Cover for the tube block of a dry bath: it keeps fingers off the metal and carries the clear lid. The block runs from -10 to 100 °C and is wiped with ethanol.

Datum: middle of the block's underside, y to the back. The block is 104 x 80 with its top at z = 33. It has 35 wells of 11 mm in a 7 x 5 grid at 14.5 pitch, for tubes of 10.8. Flanges at both ends reach x = ±64, with their top at z = 9. They have M3 threads at (±60.3, ±30), and at (±60.3, 0) the 7 mm heads of the block's own screws, which users must reach.

The lid's rim sits at z = 28.5: 134 wide, back at y = 56, front bowed from -56 to -62. Its two hinge lugs, 11 wide, turn on 2 mm pins at x = ±38.5, y = 59.5, z = 28.5, each with 20.3 mm between head and clip. The lid should rest open at 105°. The case's floor is at z = -2. We build 3,000 a year.

Metal at 100 °C rules out ABS, so this is moulded polycarbonate with 2 mm walls. It grows more than aluminium: 42e-6 x 75 K x 67.3 mm = 0.21 mm from the middle to a screw. The screw holes are 4.8 mm, for shoulder screws 4 across, which leaves 0.4 mm all round. The shoulders are 2 mm long, so a floor of the full 2 mm under the heads would have no play: moulded slightly thick, it would be clamped and couldn't slide. The floor is therefore sunk by 0.2 mm round each of these holes, 8.2 mm across. That clears the 7 mm heads by 0.6 mm all round, more than the 0.4 mm that the cover can shift.

A raised table, 1.6 mm thick on top, covers the block with a 0.4 mm gap above it, so the cover rests on the flanges alone. Its holes are 11.5 mm with a small lead-in, 0.25 mm wider all round than the wells. With the cover centred, growth takes about 0.16 mm of that at the corners. Round the table runs a moat, where the screws sit, and an outer wall up to the lid's rim. Holes of 7.6 mm give access to the block's screws.

A fingertip can still reach metal at up to 100 °C: the rim of an empty well lies 2 mm below the table's top, and the heads of the block's screws are bare. These holes have to stay open, so a hot-surface sign, 15 mm high, is printed on the front wall, in a two-part ink that stands wiping with ethanol. It sits to the right of the lid's tab, from z = 11 to 26, and shows with the lid shut or open; on top of the lid it would face the back once the lid is open. The sign warns, but it doesn't keep a finger off the metal.

Each lug turns between two ears 4 mm thick. The ears reach 12 mm behind the hinge, and the open lid leans on their tips. The back wall is 3.5 mm thick to take a push on the lid. Slides form ears and pin holes.

The part in CadQuery (millimetres):

```python
"""Shroud. Heights count from the bath's own zero: the block's underside, the brief's z = 0, is at z = 152 here."""

import math
import cadquery as cq


def four(x, y):
    return [(-x, -y), (x, -y), (-x, y), (x, y)]


def tan(degrees):
    return math.tan(math.radians(degrees))


RECESS_Z = 150
COLUMNS, ROWS, PITCH = 7, 5, 14.5
LEAD_IN = 0.5
BLOCK_H = 33
FLANGE_H = 9
BLOCK_Z = RECESS_Z + 2  # the seat stands above the recess's floor
BLOCK_TOP = BLOCK_Z + BLOCK_H
SCREW_X = 60.3
BLOCK_SCREWS, SHROUD_SCREWS = [(-SCREW_X, 0), (SCREW_X, 0)], four(SCREW_X, 30)
SKIN = 2
SHROUD_Z = 153
RIM_Z = 180.5
LID_HALF, LID_DEEP, LID_BOW, LID_R = 67, 56, 6, 3
TABLE_W, TABLE_D, TABLE_HOLE = 111, 89, 11.5
TABLE_GAP, SHROUD_HOLE = 0.4, 4.8  # the shroud lies on the flange alone, and grows freely round its shoulder screws
HEAD_ROOM, HEAD_PLAY = 8.2, 0.2  # the floor is sunk under the shoulder screws' heads, so that they don't clamp it
MOAT_Z = BLOCK_Z + FLANGE_H + SKIN
HINGE_X = 38.5
LUG_R = 3
HINGE_OFF, EAR_W, EAR_REACH, HINGE_WALL, LID_SWING = 3.5, 4, 12, 3.5, 105  # thick back walls bear a push on the open lid
PIN_L = 20
PIN_BORE = 2.2
HINGE_Y = LID_DEEP + HINGE_OFF
EARS = [side * HINGE_X + end * (PIN_L - EAR_W) / 2 for side in (-1, 1) for end in (-1, 1)]


def bowed(z, half, front, back, bow, radius):
    """A rounded rectangle whose front bulges."""
    return (
        cq.Sketch()
        .arc((-half, front), (0, front - bow), (half, front))
        .segment((half, back))
        .segment((-half, back))
        .close()
        .assemble()
        .vertices()
        .fillet(radius)
        .moved(cq.Location(cq.Vector(0, 0, z)))
    )


def rounded(z, width, depth, radius):
    return cq.Sketch().rect(width, depth).vertices().fillet(radius).moved(cq.Location(cq.Vector(0, 0, z)))


def lofted(*sections):
    return cq.Workplane("XY").placeSketch(*sections).loft(ruled=True)


def flared(bottom, top, width, depth, radius):
    """A rounded block, sized at its top, that widens downwards."""
    grow = (top - bottom) * tan(0.8)
    return lofted(
        rounded(bottom, width + 2 * grow, depth + 2 * grow, radius + grow),
        rounded(top, width, depth, radius),
    )


def lid_plan(z, inset, behind=0.0):
    return bowed(z, LID_HALF - inset, inset - LID_DEEP, LID_DEEP - inset - behind, LID_BOW, max(LID_R - inset, 0.8))


def hinge_bore(side, length=PIN_L):
    return (
        cq.Workplane("YZ", origin=(side * (HINGE_X - PIN_L / 2), HINGE_Y, RIM_Z))
        .circle(PIN_BORE / 2)
        .extrude(side * length)
    )


def make_shroud():
    top = BLOCK_TOP + SKIN
    stop = (HINGE_OFF + 0.1) / math.sin(math.radians(LID_SWING)) - EAR_REACH * tan(LID_SWING - 90)

    # the open lid leans on their tips
    ear_widths = (
        cq.Workplane("XY", origin=(0, 0, RIM_Z))
        .placeSketch(cq.Sketch().push([(x, HINGE_Y + 4) for x in EARS]).trapezoid(EAR_W, 18, 89.4))
        .extrude(21, both=True)
    )
    ears = (
        cq.Workplane("YZ", origin=(0, HINGE_Y, RIM_Z))
        .circle(LUG_R)
        .extrude(LID_HALF, both=True)
        .polyline([
            (-HINGE_OFF - 1, -0.3),
            (-HINGE_OFF - 1, -20),
            (EAR_REACH + 0.1, stop - 2),
            (EAR_REACH, stop),
            (0, LUG_R - 0.1),
            (0, -0.3),
        ])
        .close()
        .extrude(LID_HALF, both=True)
        .intersect(ear_widths)
    )

    table = flared(MOAT_Z, top, TABLE_W, TABLE_D, 3).faces(">Z").edges().fillet(1.5)

    # a rib across the moat, behind the lid's tab
    rib = (
        cq.Workplane("XZ", origin=(0, 0, (MOAT_Z + RIM_Z) / 2))
        .placeSketch(cq.Sketch().trapezoid(1.6, RIM_Z - MOAT_Z, 89.4))
        .extrude(LID_DEEP + LID_BOW - 1)
    )

    shroud = (
        lofted(lid_plan(SHROUD_Z, -0.4), lid_plan(RIM_Z, 0))  # the hot-surface sign is printed on its front
        .cut(lofted(lid_plan(MOAT_Z, SKIN, HINGE_WALL - SKIN), lid_plan(RIM_Z, SKIN - 0.25, HINGE_WALL - SKIN)))
        .cut(lofted(lid_plan(SHROUD_Z, SKIN - 0.3), lid_plan(MOAT_Z - SKIN, SKIN - 0.2)))
        .union(table)
        .union(ears)
        .union(rib)
        .cut(flared(MOAT_Z - SKIN, BLOCK_TOP + TABLE_GAP, TABLE_W - 2 * SKIN, TABLE_D - 2 * SKIN, 1))
    )
    shroud = (
        shroud.copyWorkplane(cq.Workplane("XY", origin=(0, 0, top)))
        .rarray(PITCH, PITCH, COLUMNS, ROWS)
        .cskHole(TABLE_HOLE, TABLE_HOLE + 2 * LEAD_IN, 90, SKIN)
    )
    shroud = (
        shroud.copyWorkplane(cq.Workplane("XY", origin=(0, 0, MOAT_Z)))
        .pushPoints(SHROUD_SCREWS)
        .cboreHole(SHROUD_HOLE, HEAD_ROOM, HEAD_PLAY, SKIN)
        .pushPoints(BLOCK_SCREWS)
        .hole(2 * 3.8, SKIN)
    )
    return shroud.cut(hinge_bore(-1)).cut(hinge_bore(1))


result = make_shroud()
```
